Closes the rear of a brushed motor, holds its rear bearing and brush plate, and lets the leads out. It must go on with the leads already soldered. Datum: the can's rear end; positive outward.
- Can: 50 outside, 46 bore as far as -11.3, 42 beyond. A 2.5 mm dowel points inward at 180 degrees, -8. An open notch at 0 degrees admits a grommet centred at -6, made for a 7.5 mm hole.
- Brush plate: 42.5 across, rear face at +6, with four live rivet heads 1.2 proud of it inside a 30.6 circle; two M2.5 screws at radius 18.6, 165 and 345 degrees, enter 4 mm.
- Bearing: 19 outside, +11 to +17, with 1 mm behind it for a 14 N wave washer.
- Two M3 tie bolts at radius 19, 135 and 315 degrees; heads 5.5 across and 3 high, seated at +20.5.
- 1.5 mm pins reach the brushes from outside at radius 13, 45 and 225 degrees.
- Room: 30 mm behind the datum.
- 300 a year.

Because the leads come ready soldered, the grommet has to belong to the cap. A skirt reaches 11 mm into the can and carries the 7.5 mm grommet hole. It is 45.95 mm outside and 43 inside, so the brush plate drops in and lands on a ledge at +6.

The piece is turned from aluminium 6061, with skirt, brush room and bearing seat in one chucking, so that the bearing runs true to the can. The 19 mm seat is 7 mm deep: 6 for the bearing and 1 for the wave washer. Behind it lies a 15 mm relief, 1.5 mm deep, and 4.5 mm of metal closes the back.

The tie bolts' heads sink into 6 mm bores, 3.5 deep. Their 3.2 mm holes are close, so that they aim the long bolts at threads that nobody can see. A 2.6 mm slot in the skirt's edge slides over the dowel and sets the brushes' angle.

The part in build123d (millimetres):

```python
"""Rear cap. The can's rear end is at z = 146, and +z points outward; angles count from +x, anticlockwise seen from behind."""

import math
from build123d import *

PILOT_PLAY = 0.05
EDGE = 0.3
DRILL_POINT = 118
PITCH = {2: 0.4, 2.5: 0.45, 3: 0.5, 4: 0.7, 5: 0.8}
ROTOR_BEARING = (6, 19, 6)  # 626
BODY_D = 50
CAN_BACK = 146
CAN_BORE = 46
CAP_BACK, CAP_EDGE_R = 170, 1
TIE_R = 19
TIE_Z = 166.5
TIE_CLOCK = 135
TIE_HOLE = 3.2
HEAD_BORE_D = 6
ROTOR_RIB_D = 15
CAP_MOUTH, CAP_ROOM_D, CAP_LEDGE_Z, CAP_RECESS_D = 135, 43, 152, 32  # the cap's skirt carries the grommet
GROMMET_Z = 140
GROMMET_HOLE = 7.5
DOWEL_CLOCK = 180
DOWEL_NOTCH_W = 2.6
CAP_NOTCH_L = 4.5
ROTOR_BACK = 157
WAVE_GAP = 1
CAP_RELIEF_L = 1.5
PLATE_SCREW = 2.5
PLATE_SCREW_R = 18.6
PLATE_SCREW_CLOCK = 30
PLATE_THREAD_L = 4.7
HOLD_BACK_D = 1.6
HOLD_BACK_R = 13
BOTTOM = (Align.CENTER, Align.CENTER, Align.MIN)


def boss(d, z0, z1, mode=Mode.ADD):
    with Locations((0, 0, z0)):
        Cylinder(d / 2, z1 - z0, align=BOTTOM, mode=mode)


def bore(d, z0, z1):
    boss(d, z0, z1, Mode.SUBTRACT)


def rims(builder, *places):
    """The round edges about the axis at each (diameter, station)."""
    return [e for e in builder.edges().filter_by(GeomType.CIRCLE) for d, z in places
            if abs(e.radius - d / 2) < 1e-3 and (e.arc_center - Vector(0, 0, z)).length < 1e-3]


def drill_depth(size, thread):
    return thread + 3 * PITCH[size]


def tapped(size, thread, z, way):
    """A blind thread from the face at z, with the tap drill's hole beyond it."""
    core, deep = (size - PITCH[size]) / 2, drill_depth(size, thread)
    with Locations(Plane((0, 0, z), x_dir=(1, 0, 0), z_dir=(0, 0, way))):
        bore(size, 0, thread)
        bore(2 * core, thread, deep)
        with Locations((0, 0, deep)):
            Cone(core, 0, core / math.tan(math.radians(DRILL_POINT / 2)), align=BOTTOM, mode=Mode.SUBTRACT)


def polar(r, angle):
    return r * math.cos(math.radians(angle)), r * math.sin(math.radians(angle))


def radial_plane(z, clock):
    return Plane((0, 0, z), x_dir=(0, 0, 1), z_dir=(*polar(1, clock), 0))


spigot, seat = CAN_BORE - PILOT_PLAY, ROTOR_BEARING[1]
floor = ROTOR_BACK + ROTOR_BEARING[2] + WAVE_GAP
with BuildPart() as cap:
    boss(spigot, CAP_MOUTH, CAN_BACK)
    boss(BODY_D, CAN_BACK, CAP_BACK)
    bore(CAP_ROOM_D, CAP_MOUTH, CAP_LEDGE_Z)
    bore(CAP_RECESS_D, CAP_LEDGE_Z, ROTOR_BACK)
    bore(seat, ROTOR_BACK, floor)
    bore(ROTOR_RIB_D, floor, floor + CAP_RELIEF_L)
    chamfer(rims(cap, (spigot, CAP_MOUTH), (seat, ROTOR_BACK)), EDGE)
    fillet(rims(cap, (BODY_D, CAP_BACK)), CAP_EDGE_R)
    with PolarLocations(TIE_R, 2, TIE_CLOCK):
        bore(TIE_HOLE, CAP_LEDGE_Z, CAP_BACK)
        bore(HEAD_BORE_D, TIE_Z, CAP_BACK)
    with PolarLocations(HOLD_BACK_R, 2, TIE_CLOCK + 90):
        bore(HOLD_BACK_D, ROTOR_BACK, CAP_BACK)
    with PolarLocations(PLATE_SCREW_R, 2, TIE_CLOCK + PLATE_SCREW_CLOCK):
        tapped(PLATE_SCREW, PLATE_THREAD_L, CAP_LEDGE_Z, 1)
    with Locations(radial_plane(GROMMET_Z, 0)):
        bore(GROMMET_HOLE, 0, BODY_D)
    with Locations(radial_plane(CAP_MOUTH, DOWEL_CLOCK)):
        Box(CAP_NOTCH_L, DOWEL_NOTCH_W, BODY_D, align=(Align.MIN, Align.CENTER, Align.MIN), mode=Mode.SUBTRACT)

result = cap.part
```
